- Roof of a tray cabinet on castors. It also carries the push handle and a lid's hinge.
- Datum: the cabinet's left outer face (x), its front (y, rearward) and the floor (z), in mm.
- It lies on a front wall and two side walls, 485 wide over all and 365 deep, whose upper edges are at z 1,002.
- Handle: two feet 19 across with M8 threads, at x 72.5 and 367.5, y 55. It is pushed rearward with 300 N, 60 above the roof.
- Hinge: two M4 screws from above, at x 128 and 354, y 12.
- Docked, the cabinet stands under a fixed guard whose edge is at y 160, z 1,010. Below z 1,100, moving heads reach y 392 at worst.
- A loaded pallet slides out rearward below, its underside at z 894 and its load up to z 907.
- One per cabinet, 300 a year.

The handle sets the thickness. Each foot takes 300 x 60/2 = 9 N m, and rocks on its edge, 9.5 mm from the screw, which is then pulled with about 950 N. The roof is therefore 3.04 mm DC01 steel. It also gives the hinge's M4 screws 3.04/0.7 = 4.3 turns of thread, so no nuts are needed underneath.

It is laser cut, folded once, welded to the walls and powder coated. The upper face lies at z 1,005, which leaves 5 mm under the guard.

At the rear the sheet turns down by 81 mm. This apron stiffens the edge that no wall supports, and closes the space over the pallet's way. It ends at z 924, 17 above the highest load. Its outer face, at y 371, stays 21 clear of the heads.

Two 9 mm holes at x 72.5 and 367.5, y 55, take the handle's M8 screws from below. Two 3.3 mm holes at x 128 and 354, y 12, are tapped M4 for the hinge. Without these four, neither handle nor hinge could be screwed on.

The model, in CadQuery:

```python
"""Cabinet top.

Here the cabinet's left outer face lies at x = -500 and its front at y = -1280; z counts from the floor.
"""

import cadquery as cq

T3 = 3.04
CABINET_X = (-500, -15)
CABINET_Y = (-1280, -460)
CABINET_Z = (150, 1005)
RACK_BACK = -915
PALLET_Z = 893.8
HANDLE_HOLES = [(-427.5, -1225), (-132.5, -1225)]
HINGE_HOLES = [(-372, -1268), (-146, -1268)]

back = RACK_BACK + 2 * T3

# A folded sheet with an inside bend radius of T3
top = (
    cq.Workplane("YZ", origin=(CABINET_X[0], 0, 0))
    .moveTo(CABINET_Y[0], CABINET_Z[1])
    .lineTo(back - 2 * T3, CABINET_Z[1])
    .tangentArcPoint((2 * T3, -2 * T3), relative=True)
    .lineTo(back, PALLET_Z + 30)
    .lineTo(back - T3, PALLET_Z + 30)
    .lineTo(back - T3, CABINET_Z[1] - 2 * T3)
    .tangentArcPoint((-T3, T3), relative=True)
    .lineTo(CABINET_Y[0], CABINET_Z[1] - T3)
    .close()
    .extrude(CABINET_X[1] - CABINET_X[0])
)

# Clear holes for the handle's M8 screws, and tapping holes for the hinge's M4 threads
for places, d in ((HANDLE_HOLES, 9), (HINGE_HOLES, 3.3)):
    holes = (
        cq.Workplane("XY", origin=(0, 0, CABINET_Z[1] - 2 * T3))
        .pushPoints(places)
        .circle(d / 2)
        .extrude(3 * T3)
    )
    top = top.cut(holes)

result = top
```
